- Carries everything in a toy quadcopter that crashes often; 100,000 a year.
- Datum: body centre, joint plane z 0, y forward; r runs along four diagonal arms. Floor at z −18.
- Upper shell: 69 mm waist, pods of 16.2 radius at r 113.1. Its 1.4 mm screws rise at r 48 and 83, through each drive's inner ears, and at (±19, −35.5).
- Drives at r 113.1: ears 3.2 wide, z −1.2 to 0, 14.6 from the rotor axis at ±137° from outward and 13.55 at 0° (screwed from above). A 23 mm gear turns below, with shaft ends down to z −12.2. Cooling air leaves downward; wires run inward.
- Circuit board on z 0, screws at (±14.3, ±15.3); switch 8.6 × 4.4 × 4.7 under it at x −4, y −31.8 to −27.4.
- Cell 25.5 × 43 × 9, connector behind. Door 28.6 wide, 1.5 mm pins at y 28.8, z −15.8, 16 N each; opens 180°; rear latch.
- Lights at r 65.5: seat z −4, lens 14 × 6 at the seat and narrowing downward by 3° a side, screws ±10.5.

So many seats in one piece, in a body that must take knocks, call for injection-moulded ABS. The wall is 0.9 mm to save weight.

The inner drive ears drop into pockets 3.35 mm wide, which leave 0.075 mm a side and so locate each drive. The outer ear sits on a boss tied to the pod wall. The pod floor is cut into four windows round a cross, so air gets out under the gear.

The battery bay is a box let into the belly, 29.2 × 61 mm. Ribs inside guide the cell, and a stop at each end keeps it clear of the hinge and the connector. The hinge pins sit in side pads 3.3 mm thick. Two ribs ahead of the bay catch the open door 8.5 mm from its hinge.

Four feet reach z −18 and hold the screw wells at r 48. Short fingers stand 1.2 mm above the joint to locate the upper shell. Slotted ribs, 0.05 mm tighter than the wires, hold the cables in each arm.

The part in CadQuery (millimetres):

```python
"""Lower shell."""

import cadquery as cq
from math import atan2, cos, degrees, hypot, pi, radians, sin, sqrt, tan

ROTOR_SPACING = 160
ARM = ROTOR_SPACING / sqrt(2)
ARM_ANGLES = {"front left": 135, "front right": 45, "rear right": -45, "rear left": -135}
CLOCKWISE = ("front left", "rear right")
BELLY = 18  # parting line above the floor
WALL = 0.9
RIB = 0.7
DRAFT, PIN_DRAFT, SKIN_DRAFT = 1, 0.6, 2
LEAD_IN = 0.3
WAIST_R, POD_R = 34.5, 16.2
WAIST_XY = WAIST_R / sqrt(2)
SKIN_SECTIONS = 44
SKIN_ROWS = [
    (0, WAIST_XY, WAIST_XY, 18, 0.61, 0.62, 15, 0.7, 0.71),
    (12, 29, 21, 17.4, 0.61, 0.55, 14.7, 0.7, 0.63),
    (23, 34.5, 18.6, 16, 0.6, 0.52, 13.9, 0.68, 0.6),
    (34, 41.5, 16.5, 14.1, 0.58, 0.52, 12.7, 0.66, 0.6),
    (46, 50.5, 14.4, 11.9, 0.58, 0.53, 11.3, 0.66, 0.6),
    (58, 60.5, 12.5, 10.1, 0.58, 0.54, 10, 0.66, 0.62),
    (70, 71, 10.8, 8.8, 0.58, 0.55, 9.1, 0.68, 0.64),
    (80, 80, 9.5, 8, 0.58, 0.56, 9.2, 0.7, 0.68),
    (88, 88, 8.8, 7.6, 0.58, 0.56, 11.3, 0.78, 0.76),
    (95, 95, 9.9, 7.4, 0.58, 0.56, 13.8, 0.88, 0.88),
    (101, 101, 12.6, 7.2, 0.58, 0.56, 14.5, 0.94, 0.94),
    (107, 107, 15.2, 7, 0.58, 0.56, 14.5, 0.95, 0.95),
    (ARM, ARM, POD_R, 7, 0.58, 0.56, 14.5, 0.95, 0.95),
]
EAR_R, EAR_ANGLE, END_EAR_R = 14.6, 137, 13.55  # three screws, all outside the main gear
EARS = [(EAR_R, EAR_ANGLE), (EAR_R, -EAR_ANGLE), (END_EAR_R, 0)]
EAR_D = 3.2
EAR_T = 1.2
EAR_PLAY = 0.15
SCREW_D = 1.4
PILOT, PILOT_DEPTH, CLEAR_D, BOSS_D, WELL_D = 0.8, 4.6, 1.6, 2 * SCREW_D, 3.1  # the pilot is a share of the screw's diameter
FOOT_ALONG, NECK_ALONG = 48, 83
ARM_SCREWS, REAR_SCREWS = [(FOOT_ALONG, 0), (NECK_ALONG, 0)], [(-19, -35.5), (19, -35.5)]
EAR_SCREWS = [(ARM + r * cos(radians(a)), r * sin(radians(a))) for r, a in EARS[:2]]
BAY_W, BAY_FRONT, BAY_REAR, BAY_CORNER_R, BAY_CEILING = 29.2, 31, -30, 0.6, -5.7
DECK = BAY_CEILING + WALL
BAY_WINDOW, BAY_RIB_Y, BAY_RIB_H, CELL_STOP_H, CELL_ROOM = (22, 39), (-11, 18), 1.2, 2.5, 44.2
FOOT_D = 5.6  # the optional legs plug into the feet's screw wells
SCALLOP_Z = -6.5  # below this the pods' screw wells are open to the side
WALL_RIB_ROWS, WALL_RIB_REACH, FINGER_H, FINGER_PLAY = (2, 3.3, 6, 8.3), 3, 1.2, 0.3
LANE, CLIP_CHEEK, CLIP_DEPTH, CLIP_MOUTH, CLIP_GRIP = 4.6, 1.6, 3, 0.6, 0.05  # slotted ribs pinch the wires beside each screw well
FLOOR_HUB_R, FLOOR_WINDOW_R, FLOOR_SPOKE_W = 3, 10.4, 2
BELLY_VENTS, BELLY_VENT_W = [((56 + 3.2 * k, 5.6), (54 + 3.4 * k, 9.4 - 0.6 * k)) for k in range(3)], 1.2
CELL_Y = 4.7
DOOR_PLAY = 0.3
DOOR_INSET = 0.3
DOOR_RAIL_H = 5
KNUCKLE_R = 1.9
HINGE_Y, HINGE_Z = BAY_FRONT - DOOR_PLAY - KNUCKLE_R, -BELLY + DOOR_INSET + KNUCKLE_R
HINGE_PIN_D = 1.5
HINGE_PAD_W = 4.4
HINGE_PAD_T = 3.3
HINGE_SEAT_D = HINGE_PIN_D - 0.01  # the spring pin, 1.7 across when free, is drawn closed over its whole length
HORN_X, HORN_W, HORN_REACH, HORN_TOE = 13.7, 1.1, 8.5, 1.5  # the open door lies flat on two horns, this far from its hinge
DOOR_TOP = -BELLY + DOOR_INSET + WALL
LATCH_W = 12
BARB_W = 6
BARB_Z = -15.1
CATCH_W, CATCH_H, CATCH_BAR, CATCH_PAD_T = BARB_W + 4 * DOOR_PLAY, 2, 1.2, 1.8
LAMP_ALONG = 65.5
LAMP_SEAT = -4
LAMP_L = 14
LAMP_W = 6
LAMP_WALL = 0.8
LAMP_SCREWS = [(-10.5, 0), (10.5, 0)]
BOARD_HOLE = (14.3, 15.3)
SWITCH = (8.6, 4.4, 4.7)
SWITCH_X = -4
SWITCH_FACE = -31.8
SWITCH_PLAY = 0.2
KNOB_W = 2
SWITCH_TRAVEL = 2
SWITCH_Y, SWITCH_Z = SWITCH_FACE + SWITCH[1] / 2, -SWITCH[2] / 2
CELL_HOUSING = (5.9, 4.5)
CELL_SOCKET_AT = (0.5, -21.1, DOOR_TOP + CELL_HOUSING[1] / 2)  # the middle of its mouth
LEAD_X = 11
LEAD_WINDOW = (6.6, 6.6)
MOTOR_WIRE = 0.7
LED_WIRE = 0.6


def pos(x, y, z=0):
    return cq.Location(cq.Vector(x, y, z))


def turned(angle):
    return cq.Location(cq.Vector(0, 0, 0), cq.Vector(0, 0, 1), angle)


def on_arms(*places):
    """The same places on each of the four arms, with x pointing along the arm."""
    return [turned(angle) * place for angle in ARM_ANGLES.values() for place in places]


def copies(tool, places):
    """A copy of a solid at each place."""
    return cq.Workplane().newObject([tool.moved(place) for place in places])


def motor_side(name):
    """The side of an arm on which its motor's wires run; the light's run on the other."""
    return 1 if name in CLOCKWISE else -1


def post(d, z0, z1, draft=DRAFT):
    """A round post or core pin, d across at z0, that widens by its draft toward z1."""
    h = abs(z1 - z0)
    foot, axis = cq.Vector(0, 0, z0), cq.Vector(0, 0, z1 - z0)
    if draft:
        return cq.Solid.makeCone(d / 2, d / 2 + h * tan(radians(draft)), h, foot, axis)
    return cq.Solid.makeCylinder(d / 2, h, foot, axis)


def slab(length, width, z0, z1, draft=PIN_DRAFT, corner=0):
    """A rib or pad, length by width at z0, that widens by its draft toward z1."""

    def plan(growth):
        outline = cq.Sketch().rect(length + 2 * growth, width + 2 * growth)
        return outline.vertices().fillet(corner + growth) if corner else outline

    base = cq.Workplane("XY", origin=(0, 0, z0))
    if not draft:
        return base.placeSketch(plan(0)).extrude(z1 - z0).val()
    growth = abs(z1 - z0) * tan(radians(draft))
    return base.placeSketch(plan(0), plan(growth).moved(pos(0, 0, z1 - z0))).loft().val()


def bore(d, mouth, end, lead=LEAD_IN, angle=30):
    """A plain hole from the height of its mouth to that of its end, with a lead-in."""
    throat = mouth + (lead if end > mouth else -lead)
    return cq.Workplane(obj=post(d, throat, end, 0)).union(cq.Workplane(obj=post(d, throat, mouth, angle))).val()


def skin_rates():
    """How fast each size changes at each row, on cubic splines that cross the waist and meet the pod without a crease."""
    first = [b - a for a, b in zip(*SKIN_ROWS[:2])]
    run, last = (first[1] - first[2]) / 2, ARM - SKIN_ROWS[-2][0]
    rates = [[first[0], run, -run, 0, 0, 1.2 * first[5], 0, 0, 1.2 * first[8]], *[[0] * 9] * (len(SKIN_ROWS) - 2), [last, last, *[0] * 7]]
    for k in [*range(1, len(SKIN_ROWS) - 1)] * 20:
        rates[k] = [(3 * (b - a) - p - q) / 4 for a, b, p, q in zip(SKIN_ROWS[k - 1], SKIN_ROWS[k + 1], rates[k - 1], rates[k + 1])]
    return rates


SKIN_RATES = skin_rates()


def skin_station(u):
    """The sizes at row number u, which may lie between two rows, and their rates."""
    k = min(int(u), len(SKIN_ROWS) - 2)
    t, ends = u - k, list(zip(*SKIN_ROWS[k:k + 2], *SKIN_RATES[k:k + 2]))
    return ([a + t * t * (3 - 2 * t) * (b - a) + t * (1 - t) ** 2 * p + t * t * (t - 1) * q for a, b, p, q in ends],
            [6 * t * (1 - t) * (b - a) + (1 - t) * (1 - 3 * t) * p + t * (3 * t - 2) * q for a, b, p, q in ends])


def skin_section(u, side, inset):
    """The curve from the rim to the ridge, above (side 1) or below (side -1) the parting line, closed along the arm's middle and the parting line."""
    size, rate = skin_station(u)
    column = 3 if side > 0 else 6
    (height, across, rise), slope = size[column:column + 3], rate[column] / rate[0]
    inward = cq.Vector(rate[2], -rate[1], 0).normalized()
    rim = cq.Vector(size[1], size[2], 0) + inward * inset
    ridge = cq.Vector(size[0], 0, height) + cq.Vector(slope, 0, -1).normalized() * inset
    flank = rim + (inward * tan(radians(SKIN_DRAFT)) + cq.Vector(0, 0, 1)) * (rise * ridge.z)
    crown = ridge + cq.Vector(rim.x - ridge.x, rim.y, slope * (rim.x - ridge.x)) * across
    points = [cq.Vector(p.x, p.y, side * p.z) for p in (rim, flank, crown, ridge)]
    middle = cq.Vector(ridge.x, 0, 0)
    return cq.Wire.assembleEdges([
        cq.Edge.makeBezier(points),
        cq.Edge.makeLine(points[-1], middle),
        cq.Edge.makeLine(middle, points[0]),
    ])


def largest_face(solid):
    return max(solid.Faces(), key=lambda f: f.Area())


def skin(side, inset=0):
    """One half of the X body, solid: a loft along each flank of each arm and a revolve round each pod's end."""
    stations = [(len(SKIN_ROWS) - 1) * sin(k * pi / 2 / SKIN_SECTIONS) ** 2 for k in range(SKIN_SECTIONS + 1)]
    sections = [skin_section(u, side, inset) for u in stations]
    flank = largest_face(cq.Solid.makeLoft(sections))
    pod_end = largest_face(cq.Solid.revolve(sections[-1], [], 180.0, cq.Vector(ARM, 0, 0), cq.Vector(ARM, 0, -1)))
    faces = [
        f.rotate(cq.Vector(0, 0, 0), cq.Vector(0, 0, 1), a)
        for a in ARM_ANGLES.values()
        for f in (flank, flank.mirror("XZ"), pod_end)
    ]
    rim = [e for f in faces for e in f.Edges() if e.Length() > 1 and abs(e.positionAt(0.5).z) < 1e-4]
    lid = cq.Face.makeFromWires(cq.Wire.assembleEdges(rim))
    return cq.Solid.makeSolid(cq.Shell.makeShell([*faces, lid])).fix()


def rim_places(u):
    """The rim of an arm at row u, on both sides, with x pointing inward."""
    size, rate = skin_station(u)
    return [pos(size[1], s * size[2]) * turned(degrees(atan2(-s * rate[1], rate[2]))) for s in (1, -1)]


def slanted_slots(ends, width):
    """Slots on both sides of an arm."""
    slots = cq.Workplane()
    for (x0, y0), (x1, y1) in ends:
        slots = slots.union(
            cq.Workplane("XY", origin=((x0 + x1) / 2, (y0 + y1) / 2, 0))
            .slot2D(hypot(x1 - x0, y1 - y0) + width, width, degrees(atan2(y1 - y0, x1 - x0)))
            .extrude(-BELLY)
        )
    return slots.union(slots.mirror("XZ"))


BAY_L, BAY_Y = BAY_FRONT - BAY_REAR, (BAY_FRONT + BAY_REAR) / 2
OPEN_DOOR_Z = HINGE_Z + KNUCKLE_R


def horn():
    """A rib ahead of the bay; only its toe touches the open door."""
    length = HINGE_Y + HORN_REACH - BAY_FRONT
    rib = slab(HORN_W, length, OPEN_DOOR_Z, DECK / 2).moved(pos(0, BAY_FRONT + length / 2))
    relief = slab(2 * HORN_W, length, OPEN_DOOR_Z + DOOR_PLAY, OPEN_DOOR_Z, 30)
    return cq.Workplane(obj=rib).cut(copies(relief, [pos(0, BAY_FRONT + length / 2 - HORN_TOE)])).val()


def bay_pocket(inset):
    pocket = slab(BAY_W + 2 * inset, BAY_L + 2 * inset, -BELLY, BAY_CEILING + inset, -DRAFT, BAY_CORNER_R + inset)
    return copies(pocket, [pos(0, BAY_Y)])


def lower_body(inset=0):
    """The belly less its battery bay and screw wells; the outside also has the bay's rim, hinge and catch pads, horns and feet."""
    body = cq.Workplane(obj=skin(-1, inset))
    if not inset:
        rim = slab(BAY_W + 2 * WALL, BAY_L + 2 * WALL, -BELLY, DECK, DRAFT, BAY_CORNER_R + WALL)
        hinge_pad = slab(BAY_W + 2 * HINGE_PAD_T, HINGE_PAD_W, -BELLY, DECK, DRAFT, BAY_CORNER_R)
        door_swing = slab(BAY_W, 4 * WALL, OPEN_DOOR_Z + DOOR_PLAY, -BELLY, DRAFT)
        catch_pad = slab(LATCH_W + 5, 2 * CATCH_PAD_T, -BELLY, DECK, DRAFT, BAY_CORNER_R)
        body = (
            body.union(copies(rim, [pos(0, BAY_Y)]))
            .union(copies(hinge_pad, [pos(0, HINGE_Y)]))
            .cut(copies(door_swing, [pos(0, BAY_FRONT + WALL)]))  # the door swings through under the front wall
            .union(copies(horn(), [pos(HORN_X, 0), pos(-HORN_X, 0)]))
            .union(copies(catch_pad, [pos(0, BAY_REAR)]))
            .union(copies(post(FOOT_D, -BELLY, DECK), on_arms(pos(FOOT_ALONG, 0))))
        )
    arm_well = post(WELL_D + 2 * inset, inset - WALL, -BELLY - 1)
    ear_well = post(WELL_D + 2 * inset, inset - WALL - EAR_T, -BELLY, PIN_DRAFT)
    scallop = slab(2 * WELL_D, WELL_D + 2 * inset, SCALLOP_Z + inset, -BELLY)
    rear_well = post(WELL_D + 2 * inset, inset - WALL, -BELLY)
    return (
        body.cut(bay_pocket(inset))
        .cut(copies(arm_well, on_arms(*[pos(*p) for p in ARM_SCREWS])))
        .cut(copies(ear_well, on_arms(*[pos(*p) for p in EAR_SCREWS])))
        .cut(copies(scallop, on_arms(*[pos(ARM, 0) * p * pos(WELL_D, 0) for p in ear_places(EARS[:2])])))
        .cut(copies(rear_well, [pos(*p) for p in REAR_SCREWS]))
    )


def knob_notch():
    notch = slab(KNOB_W + SWITCH_TRAVEL + 2 * DOOR_PLAY, 2 * (WAIST_R + SWITCH_FACE), SWITCH_Z - KNOB_W / 2 - DOOR_PLAY, 0, 3)
    return copies(notch, [pos(SWITCH_X, -WAIST_R)])


def catch_window():
    window = slab(CATCH_W, CATCH_PAD_T + 2 * WALL, BARB_Z - 0.05, BARB_Z + CATCH_H, 0)
    return copies(window, [pos(0, BAY_REAR - CATCH_PAD_T / 2)])


def ear_places(ears):
    """Ears of a carrier, about the rotor axis, with x pointing outward."""
    return [turned(angle) * pos(r, 0) for r, angle in ears]


def ear_pocket():
    """Takes an ear of the carrier from above; it is open toward the rotor axis."""
    width = EAR_D + EAR_PLAY
    growth = EAR_T / 2 * tan(radians(30))
    lead_in = (
        cq.Workplane("XY", origin=(-WELL_D / 2, 0, -EAR_T / 2))
        .slot2D(WELL_D + width, width)
        .workplane(offset=EAR_T / 2)
        .slot2D(WELL_D + width + 2 * growth, width + 2 * growth)
        .loft()
    )
    return (
        cq.Workplane("XY", origin=(-WELL_D / 2, 0, -EAR_T))
        .slot2D(WELL_D + width, width)
        .extrude(EAR_T)
        .union(lead_in)
        .union(copies(slab(WELL_D, WELL_D + 2 * WALL, -EAR_T, 0, 0), [pos(-WALL - WELL_D / 2, 0)]))
        .val()
    )


def end_boss_core():
    """Hollows the boss at the end of a pod from below, up to its pilot."""
    return post(PILOT * SCREW_D, -EAR_T - PILOT_DEPTH, -BELLY)


def wire_clips():
    """Where a pair of wires is pinched, and their diameter."""
    for name, angle in ARM_ANGLES.items():
        side = motor_side(name)
        for along, across, wire in ((NECK_ALONG, side, MOTOR_WIRE), (FOOT_ALONG, side, MOTOR_WIRE), (FOOT_ALONG, -side, LED_WIRE)):
            yield turned(angle) * pos(along, 0) * turned(90 * across) * pos(LANE, 0), wire


def wire_slot(wire):
    half = (wire - CLIP_GRIP) / 2
    points = [(s * x, z) for s in (1, -1) for x, z in [(half, -CLIP_DEPTH), (half, -CLIP_MOUTH), (half + CLIP_MOUTH, 0)][::s]]
    return cq.Workplane("XZ").polyline(points).close().extrude(RIB, both=True).val()


def arm_windows():
    """Openings in the floor of an arm: under the rotor, for the lamp, and the vents."""
    floor = (
        cq.Sketch()
        .circle(FLOOR_WINDOW_R)
        .circle(FLOOR_HUB_R, mode="s")
        .rect(2 * POD_R, FLOOR_SPOKE_W, mode="s")
        .rect(FLOOR_SPOKE_W, 2 * POD_R, mode="s")
        .reset()
        .vertices()
        .fillet(RIB)
    )
    lamp = cq.Workplane("XY", origin=(LAMP_ALONG, 0, 0)).slot2D(LAMP_L - 0.1, LAMP_W - 0.1).extrude(-BELLY)
    return (
        cq.Workplane(cq.Plane(origin=(ARM, 0, 0), xDir=(1, 1, 0), normal=(0, 0, 1)))
        .placeSketch(floor)
        .extrude(-BELLY)
        .union(lamp)
        .union(slanted_slots(BELLY_VENTS, BELLY_VENT_W))
        .val()
    )


def make_lower_shell():
    rims = [p for u in WALL_RIB_ROWS for p in rim_places(u)]
    lamp_screws = on_arms(*[pos(LAMP_ALONG + x, y) for x, y in LAMP_SCREWS])
    end_screws = on_arms(pos(ARM + END_EAR_R, 0))
    board_screws = [pos(sx * BOARD_HOLE[0], sy * BOARD_HOLE[1]) for sx in (1, -1) for sy in (1, -1)]
    clips = list(wire_clips())

    fittings = (
        cq.Workplane()
        .union(copies(slab(WALL_RIB_REACH, RIB, 0, -BELLY), on_arms(*[p * pos(WALL_RIB_REACH / 2, 0) for p in rims])))
        .union(copies(post(BOSS_D, LAMP_SEAT, -BELLY, PIN_DRAFT), lamp_screws))
        # carries the outer ear, and is tied to the wall
        .union(copies(post(BOSS_D, -EAR_T, -BELLY, PIN_DRAFT), end_screws))
        .union(copies(slab(BOSS_D, BOSS_D - RIB, -EAR_T, -BELLY), [p * pos(BOSS_D / 2, 0) for p in end_screws]))
        .union(copies(slab(LANE + CLIP_CHEEK, RIB, 0, -BELLY), [place * pos((CLIP_CHEEK - LANE) / 2, 0) for place, _ in clips]))
        .union(copies(post(BOSS_D, 0, -BELLY, PIN_DRAFT), board_screws))
        # carry the board's tongue, and take the thumb's push on the switch
        .union(copies(
            slab(WALL, 2 * SWITCH[1], 0, -BELLY),
            [pos(SWITCH_X + s * ((SWITCH[0] + WALL) / 2 + SWITCH_PLAY), SWITCH_FACE) for s in (1, -1)],
        ))
        .intersect(lower_body(WALL / 2))
    )

    shell = lower_body().cut(lower_body(WALL)).union(fittings)

    # collars that locate the carrier
    shell = shell.union(copies(post(WELL_D + 2 * WALL, -EAR_T, 0, 0), on_arms(*[pos(*p) for p in EAR_SCREWS])))
    shell = shell.cut(copies(ear_pocket(), on_arms(*[pos(ARM, 0) * p for p in ear_places(EARS[:2])])))
    for size in (MOTOR_WIRE, LED_WIRE):
        shell = shell.cut(copies(wire_slot(size), [place for place, wire in clips if wire == size]))

    # locate the upper shell
    finger = WALL + FINGER_PLAY
    shell = shell.union(copies(
        slab(WALL_RIB_REACH - finger, RIB, 0, FINGER_H, -5),
        on_arms(*[p * pos((finger + WALL_RIB_REACH) / 2, 0) for p in rims]),
    ))

    # guide the cell and stop the door
    shell = shell.union(copies(
        slab(BAY_RIB_H, RIB, DOOR_TOP + DOOR_RAIL_H, BAY_CEILING + WALL / 2),
        [pos(s * (BAY_W - BAY_RIB_H) / 2, y) for s in (1, -1) for y in BAY_RIB_Y],
    ))
    shell = shell.union(copies(
        slab(LATCH_W, WALL, BAY_CEILING - CELL_STOP_H, BAY_CEILING + WALL / 2),
        [pos(0, CELL_Y + s * (CELL_ROOM + WALL) / 2) for s in (1, -1)],
    ))

    # lead-in for the switch
    switch_lead = slab(SWITCH[0] + 2 * SWITCH_PLAY - 0.2, SWITCH[1], -2 * LEAD_IN, 0, 30)
    shell = shell.cut(copies(switch_lead, [pos(SWITCH_X, SWITCH_Y)])).cut(knob_notch())

    # the battery lead's socket passes through
    lead_window = slab(*LEAD_WINDOW, BAY_CEILING, DECK, 0, 1)
    shell = shell.cut(copies(lead_window, [pos(LEAD_X - 1, CELL_SOCKET_AT[1] - LEAD_IN)]))
    shell = shell.cut(copies(slab(*BAY_WINDOW, BAY_CEILING, DECK, 0, 3), [pos(0, CELL_Y)]))
    shell = shell.cut(catch_window())

    # the thumb tab passes under the catch bar
    thumb_way = slab(LATCH_W + 1, CATCH_PAD_T + 2 * WALL, BARB_Z - CATCH_BAR, -BELLY, 5)
    shell = shell.cut(copies(thumb_way, [pos(0, BAY_REAR - CATCH_PAD_T / 2)]))
    shell = shell.cut(copies(
        bore(HINGE_SEAT_D, BAY_W / 2 + HINGE_PAD_T + 0.1, BAY_W / 2 - 1, 0.4),
        [cq.Location(cq.Vector(0, HINGE_Y, HINGE_Z), cq.Vector(0, 1, 0), turn) for turn in (90, -90)],
    ))

    clear_holes = on_arms(*[pos(*p) for p in ARM_SCREWS + EAR_SCREWS]) + [pos(*p) for p in REAR_SCREWS]
    return (
        shell.cut(copies(arm_windows(), on_arms(pos(0, 0))))
        .cut(copies(post(CLEAR_D, 0, DECK, 0), clear_holes))
        .cut(copies(bore(PILOT * SCREW_D, LAMP_SEAT, LAMP_SEAT - PILOT_DEPTH + LAMP_WALL / 2), lamp_screws))
        .cut(copies(bore(PILOT * SCREW_D, -EAR_T, -EAR_T - PILOT_DEPTH), end_screws))
        .cut(copies(end_boss_core(), end_screws))
        .cut(copies(bore(PILOT * SCREW_D, 0, -PILOT_DEPTH), board_screws))
    )


result = make_lower_shell()
```
